Four LR44 cells lie in a toy's battery bay as two stacks of two, side by side, 12.5 mm apart. This piece joins the stacks electrically at one end; two other contacts face it at the other.

Heights are from the inner face of the bay's door; depths run from the plane between the two cells of a stack.

- Cells: 11.6 across, axes at height 5.9; each is 5.0 to 5.4 long, so a stack's end lies at depth 5.4 at most.
- Bay wall at depth 6.8. For each stack it has a dovetail groove, 7 wide at its mouth (depth 5.7) and 8.8 at the wall, from height 2.3 up to the roof at 12.2. Below the grooves the wall is plain, but for an opening 5.9 wide and up to height 1.6, where the door's plastic lug stands from depth 6.95 outward.
- The roof is 1.1 thick, with a slot over each groove that narrows upward to 2.37 x 0.87.
- It goes in from the door's side and must stay when cells are changed.
- Carries 200 mA; at least 0.5 N on the shortest cells.
- 200,000 a year.

One stamping does everything: two plates, a leaf cut from each, and a bar that joins them. It comes from 0.2 mm stainless spring strip, in a progressive die.

The plates are 8 mm wide and slide up into the dovetails. The joining bar, 1.2 mm high, runs below the grooves, flat along the wall and across its opening, where it stays 0.25 mm clear of the door's lug. A 2.2 mm tab on each plate passes through the roof and is bent over it, which holds the piece without a screw. A tab of 2.4 mm would be 0.03 mm too wide for the narrow end of its slot; this one has 0.17 mm to spare there.

Each leaf is 4 mm wide and rises from the door's side, so a cell that is pushed in slides along it and can't catch its tip. The flat is 6.5 mm long. Leaf and plate together should give 0.8 mm at 1 N, which is an estimate. The longest cells press the leaf down to 9.5 degrees to the plate; stamped to that shape it would only touch them, and miss the shortest. So the die bends it 7 degrees steeper, to 16.5, as the model shows it, and its knee stands 0.8 mm further in when free. The shortest stack is 0.8 mm short, shared between both ends, and so still gets about 0.5 N. The knee lies 7.0 mm above the foot of the cut round the leaf, so at 1 N the leaf sees 1 x 7.0 / 0.027 = 260 MPa, far below its yield. The grooves' mouths stop the cell after another 0.3 mm, before the leaf is crushed.

The model, in build123d:

```python
"""Link contact, as it sits in the empty bay: leaves free, as the die bends them, tabs bent over the roof.

z = 0 lies 3.8 below the door's inner face; depths run toward -y, and x = 0 lies midway between the stacks.
"""

import math
from build123d import *

FIT = 0.1
THIN = 1.1  # the bay's roof
CELL_H = 5.4
CELL_PITCH = 12.5
ROOF_Z = 16
BAY_TOP = ROOF_Z + THIN
STRIP = 0.2
PLATE_W = 8
CONTACT_BAR = 1.2
TAB_W = 2.2  # passes the slot's narrow end, 2.37
TAB_L = 2.5
CONTACT_FOOT, CONTACT_TOP, CONTACT_Y, CONTACT_R = 4.7, ROOF_Z - FIT, 6.7, 4 * STRIP
LEAF_W = 4
LEAF_GAP = 0.5
LEAF_TIP = 0.8
LEAF_ANGLE = 9.5  # the leaf's slope when the longest cells press it
LEAF_FREE = 7  # how much steeper it stands when free
TIP_ANGLE = 15  # the tip's slope back to the wall, when pressed
LEAF_ROOT = CONTACT_FOOT + CONTACT_BAR
WINDOW_FOOT, WINDOW_TOP = LEAF_ROOT - LEAF_GAP / 2, 14.5  # the cut round the leaf runs past its root, to relieve the bend


def drawn(sketch, plane, start, end, taper=0.0):
    """An outline drawn square to a plane, from start, where it has its size, to end; a positive taper narrows it."""
    with BuildPart() as part:
        with BuildSketch(plane.offset(start)):
            add(sketch)
        extrude(amount=end - start)
        if taper:
            draft(part.faces().filter_by(plane, reverse=True), plane.offset(start), math.copysign(1, end - start) * taper)
    return part.part


def about(middle, size):
    return middle - size / 2, middle + size / 2


def rectangle(u, v, radius=0.0):
    """An outline over two spans."""
    with BuildSketch() as sketch, Locations((sum(u) / 2, sum(v) / 2)):
        RectangleRounded(abs(u[1] - u[0]), abs(v[1] - v[0]), radius) if radius else Rectangle(abs(u[1] - u[0]), abs(v[1] - v[0]))
    return sketch.sketch


def block(x, y, start, end, taper=0.0, radius=0.0):
    """A block over the spans x and y, drawn along z."""
    return drawn(rectangle(x, y, radius), Plane.XY, start, end, taper)


def leaf_length():
    """The leaf's flat, from its root to the knee that lies on the cell."""
    a, both_radii = math.radians(LEAF_ANGLE), 2 * CONTACT_R + STRIP
    return (CONTACT_Y - STRIP - CELL_H - both_radii * (1 - math.cos(a))) / math.sin(a)


bent = True
span = CELL_PITCH
bent = bent

a, b, radius, y = math.radians(LEAF_ANGLE + LEAF_FREE), math.radians(TIP_ANGLE - LEAF_FREE), CONTACT_R + STRIP / 2, STRIP / 2 - CONTACT_Y
lead, turn = radius * math.tan(a / 2), radius * math.tan((a + b) / 2)
root = Vector(y, LEAF_ROOT + lead)
knee = root + Vector(math.sin(a), math.cos(a)) * (lead + leaf_length() + turn)
leaf = [(y, CONTACT_FOOT), root, knee, knee + Vector(-math.sin(b), math.cos(b)) * (turn + LEAF_TIP)]
over = BAY_TOP + STRIP / 2
tab = [(y, CONTACT_TOP), *([(y, over), (y + radius + TAB_L, over)] if bent else [(y, over + radius * (math.pi / 2 - 1) + TAB_L)])]
with BuildPart() as part:
    add(block(about(0, span + PLATE_W), about(y, STRIP), CONTACT_FOOT, LEAF_ROOT))
    for x in sorted(set(about(0, span))):
        add(block(about(x, PLATE_W), about(y, STRIP), LEAF_ROOT, CONTACT_TOP))
        add(block(about(x, LEAF_W + 2 * LEAF_GAP), about(y, 2 * STRIP), WINDOW_FOOT, WINDOW_TOP), mode=Mode.SUBTRACT)
        for line, width in ((leaf, LEAF_W), (tab, TAB_W)):
            with BuildSketch(Plane.YZ.offset(x)):
                with BuildLine():
                    FilletPolyline(*line, radius=radius) if len(line) > 2 else Line(*line)
                trace(line_width=STRIP)
            extrude(amount=width / 2, both=True)

result = part.part
```
